The rear of a robot's elbow case stands open for fitting a motor and coiling wires. It needs a removable closure that keeps out metal dust.

Sizes are (y, z) from the roll axis, on the case's flat rear rim:
- M4 threads at (47, ±48), (−52, ±65), (−171, 34) and (−156, −28).
- The rim runs at 68 mm radius round the roll axis, and beside it out to y = −170, narrowing there to z = ±38.
- A 53.6 mm plastic tube turns on the roll axis and passes through, ending 6 mm behind the rim.
- A motor's tail and plugs pass through inside a 70 mm circle at (−91, 4). A hood goes over them, with four M3 screws on an 84 mm circle, the first at 45°, and a 92 mm brim.
- A hose bow stands on two M4 screws at (−140, ±23), entered from inside.

1,200 a year.

Everything that this cover meets lies in one plane, so a flat laser-cut blank does the job, painted against rust. I use 2.66 mm DC01 steel. It takes M3 threads directly, with five turns at 0.5 mm pitch, so the hood needs no nuts behind the sheet.

The outline follows the case's rim and swells to 7 mm radius round the outlying screws. The tube's opening is 55 mm, which leaves 0.7 mm all round: the tube turns clear of the steel, and chips have only a narrow way in. Dust finer than 0.7 mm would still get through, so a felt ring, 52 mm inside, 67 mm outside and 2 mm thick, is glued to the painted outer face, where the tube stands out by 3.3 mm. The felt presses on the tube by 0.8 mm all round, so it still touches everywhere when the cover sits 0.25 mm off centre, which is all that M4 screws allow in 4.5 mm holes. The motor's opening is 72 mm, just wider than the hood's inside, and the 92 mm brim covers its edge. Between the two openings nearly 28 mm of sheet remain. The bow's two screws pass through 4.5 mm holes, so bow, hood and cover come off as one.

The part in build123d (millimetres):

```python
"""Elbow cover. Its x and y are the brief's y and z, but with the roll axis at (0, 200). The outer face lies on z = 0, and the case's rim at z = SHEET."""

import math
from collections import namedtuple
from build123d import *

Hub = namedtuple("Hub", "u v r")
Turned = namedtuple("Turned", "outside inside lead", defaults=[(), 0.5])  # steps (diameter, length) from z = 0, and their chamfer
Facing = namedtuple("Facing", "side level outline stock band", defaults=[4, None])
Boring = namedtuple("Boring", "side level centre d depth cored fit", defaults=[0, False])
Tapping = namedtuple("Tapping", "side level points d depth through", defaults=[False])
BackFacing = namedtuple("BackFacing", "side level centre d stock")  # a face that looks away from that side, reached through its bore


def polar(r, angle, u=0, v=0):
    return u + r * math.cos(math.radians(angle)), v + r * math.sin(math.radians(angle))


def circle(pcd, count, start=0, centre=(0, 0)):
    return [polar(pcd / 2, start + 360 * k / count, *centre) for k in range(count)]


def disc(d, centre=(0, 0)):
    return [Hub(*centre, d / 2)]


ROLL_RISE = 200
LEAD = 0.5
SHEET = 2.66
PITCH = {3: 0.5, 4: 0.7, 5: 0.8, 6: 1, 8: 1.25, 10: 1.5, 12: 1.75, 16: 2}
CLEAR = {3: 3.4, 4: 4.5, 5: 5.5, 6: 6.6, 8: 9, 10: 11, 16: 18}
CONE = 2.24  # ISO 10642 head, in diameters
ROLL_AXIS = (0, ROLL_RISE)
BARREL_R = 66
CASE_LUGS = [(47, 152), (47, 248), (-52, 135), (-52, 265), (-171, 234), (-156, 172)]
BARREL = Hub(*ROLL_AXIS, BARREL_R + 1)
CASE_COVER = [BARREL, Hub(*CASE_LUGS[0], 7), BARREL, Hub(*CASE_LUGS[1], 7), BARREL, Hub(*CASE_LUGS[3], 7), (-157, 255, 14), Hub(*CASE_LUGS[4], 7), (-166, 221, 8), (-166, 158, 12), (-126, 138, 20), Hub(*CASE_LUGS[2], 7)]
LINER = Turned([(53.6, 130), (54.09, 57), (56.6, 2)], [(50, 189)])
HOOD_AT = (-91, 204)
HOOD_BORE = 70
HOOD_SCREWS = circle(84, 4, 45)
BOW_FEET = [(-140, 177), (-140, 223)]
WAYS = {"X": Vector(1, 0, 0), "Y": Vector(0, 1, 0), "Z": Vector(0, 0, 1)}
PLANES = {"X": Plane.YZ, "Y": Plane.XZ, "Z": Plane.XY}


def way(side):
    return WAYS[side[-1]] * (-1 if side[0] == "-" else 1)


def point(side, level, u=0, v=0):
    return PLANES[side[-1]].from_local_coords((u, v, 0)) + WAYS[side[-1]] * level


def at(side, level, centre=(0, 0), turn=0):
    """A place whose z looks to that side."""
    return Location(Plane(point(side, level, *centre), x_dir=PLANES[side[-1]].x_dir, z_dir=way(side))) * Rot(0, 0, turn)


def shifted(points, centre):
    return [(u + centre[0], v + centre[1], *rest) for u, v, *rest in points]


def tangent(a, b):
    """The straight from circle a to circle b, each (u, v, r), with r negative where the outline is hollow."""
    heading = math.atan2(b[1] - a[1], b[0] - a[0]) - math.asin((b[2] - a[2]) / math.dist(a[:2], b[:2]))
    return [(c[0] + c[2] * math.sin(heading), c[1] - c[2] * math.cos(heading)) for c in (a, b)], heading


def sketch(side, level, outline, inset=0):
    """The face inside an outline of straights and arcs."""
    if len(outline) == 1:
        return Face(Wire.make_circle(outline[0].r - inset, Plane(at("+" + side[-1], level, outline[0][:2]))))
    if sum(a[0] * b[1] - a[1] * b[0] for a, b in zip(outline, outline[1:] + outline[:1])) < 0:
        outline = outline[::-1]
    bare = [(n[0], n[1], n[2] if isinstance(n, Hub) else 0) for n in outline]
    headings = [tangent(a, b)[1] for a, b in zip(bare, bare[1:] + bare[:1])]
    arcs = []
    for k, node in enumerate(outline):
        turn = (headings[k] - headings[k - 1]) % math.tau
        u, v, r = node[0], node[1], node[2] - inset
        if not isinstance(node, Hub):
            turn -= math.tau * (turn > math.pi)
            r = 0 if not node[2] else max(r, 0.5) if turn > 0 else min(-node[2] - inset, -0.5)
            u, v = polar((r + inset) / math.cos(turn / 2), math.degrees(headings[k - 1] + turn / 2) + 90, u, v)
        arcs.append([point(side, level, *polar(r, math.degrees(headings[k - 1] + turn * f) - 90, u, v)) for f in (0, 0.5, 1)])
    edges = []
    for arc, following in zip(arcs, arcs[1:] + arcs[:1]):
        edges += [Edge.make_three_point_arc(*arc)] if (arc[0] - arc[2]).length > 1e-6 else []
        edges.append(Edge.make_line(arc[2], following[0]))
    return Face(Wire(edges))


def spun(axis, profile, centre=(0, 0)):
    """A body of revolution through corners (radius, level, fillet)."""
    return Solid.revolve(sketch("Y", 0, [(*p, 0)[:3] for p in profile]), 360, Axis.Z).transform_shape(Matrix(at("+" + axis, 0, centre).wrapped.Transformation()))


def tap_depths(cut):
    """How deep the tap and its drill go."""
    pitch = PITCH[cut.d]
    return (cut.depth + 2 * pitch + 0.2, cut.depth + 3.5 * pitch + 0.5) if cut.through else (cut.depth, cut.depth + 3 * pitch)


def cutters(cut):
    """The solids that one machined feature takes away."""
    if isinstance(cut, Facing):
        return [Solid.extrude(sketch(cut.side, cut.level, cut.outline), way(cut.side) * cut.stock)]
    r, tip = cut.d / 2, math.tan(math.radians(20))
    if isinstance(cut, BackFacing):
        line = [(r, 0), (r, -cut.stock), (0, -cut.stock)]
    elif isinstance(cut, Boring):
        line = ([(r + LEAD, 0), (r, -LEAD)] if cut.fit else [(r, 0)]) + [(r, -cut.depth), (0, -cut.depth)]
    elif isinstance(cut, Tapping):
        core, (tapped, drilled) = r - PITCH[cut.d] / 2, tap_depths(cut)
        line = [(r, 0), (r, -tapped)] + ([(0, -tapped)] if cut.through else [(core, -tapped), (core, -drilled), (0, -drilled - core * tip)])
    else:
        head = next((CONE * d / 2 for d in CLEAR if CLEAR[d] == cut.d), r)
        line = ([(head, 0), (r, r - head)] if cut.kind == "sunk" else [(r, 0)]) + [(r, -cut.depth)]
        line += [(r - 0.1, -cut.depth), (r - 0.1, -cut.depth - 1), (0, -cut.depth - 1 - r * tip)] if cut.kind == "reamed" else [(0, -cut.depth - r * tip * (cut.kind != "flat"))]
    tool = spun("Z", [(0, 0), *line])
    return [tool.moved(at(cut.side, cut.level, p)) for p in getattr(cut, "points", None) or [cut.centre]]


def machined(cuts):
    return [solid for cut in cuts for solid in cutters(cut)]


def plate_face(outline, holes=(), windows=()):
    """holes: (points, diameter); windows: outlines."""
    inner = [disc(d, p) for points, d in holes for p in points] + list(windows)
    return Face(sketch("Z", 0, outline).outer_wire(), [sketch("Z", 0, w).outer_wire() for w in inner])


ELBOW_COVER_CUTS = [Tapping("+Z", SHEET, shifted(HOOD_SCREWS, HOOD_AT), 3, SHEET, True)]


# A felt ring, 52 x 67 x 2, is glued to the outer face round the tube's opening and keeps dust out of the gap. It isn't drawn
def elbow_cover_face():
    return plate_face(CASE_COVER, [(CASE_LUGS + BOW_FEET, CLEAR[4]), ([ROLL_AXIS], LINER.outside[0][0] + 1.4), ([HOOD_AT], HOOD_BORE + 2)])


face = elbow_cover_face()
thickness = SHEET
cuts = ELBOW_COVER_CUTS

with BuildPart() as part:
    extrude(face, thickness, dir=(0, 0, 1))
    if cuts:
        add(machined(cuts), mode=Mode.SUBTRACT)

result = part.part
```
